- Takes the ends of two M5 clamping screws that come down through a housing roof and a sliding motor plate. Nobody can hold a spanner underneath.
- Datum: the plate's underside and the line through both screws, which are 43 mm apart.
- The motor's flat side runs parallel to that line, 7 mm away. It slides along the line and must not be touched.
- The screw tips reach 6.5 mm below the plate.
- Four such screws hold the plate by friction against 250 N of belt pull and 9.5 N m of motor torque.
- Dry, closed housing. Two in each robot, 600 a year.

Two loose nuts would turn when the screws are driven from above. One bar with both threads can't turn, because each screw holds it for the other.

It is laser cut from 6 mm S235, tapped M5 twice at 43 mm, tumbled and zinc plated. The 6 mm thickness gives 7.5 turns of thread, and the screw tips come just through, so the whole thread is used. Friction asks for less than about 1 kN from each screw, which mild steel threads hold easily.

The bar is 12 mm wide with round ends, 55 mm long in all. Half its width is 6 mm, so 1 mm stays free beside the motor. The shape is symmetrical, so it can't be fitted the wrong way round.

CAD program (CadQuery, mm):

```python
"""Nut bar. X runs through both screws; x = 0 is abreast of the motor's axis, which lies 47 mm to the side. Z points up: the top face, z = 6, lies against the plate's underside."""

import cadquery as cq

SCREW = 5
NUT_BAR = (12, 6)
NUT_HOLES = [(7, 0), (50, 0)]

width, thick = NUT_BAR
span = NUT_HOLES[1][0] - NUT_HOLES[0][0]
middle = (NUT_HOLES[0][0] + NUT_HOLES[1][0]) / 2

result = (
    cq.Workplane("XY")
    .center(middle, 0)
    .slot2D(span + width, width)
    .pushPoints([(x - middle, y) for x, y in NUT_HOLES])
    .circle(SCREW / 2)
    .extrude(thick)
)
```
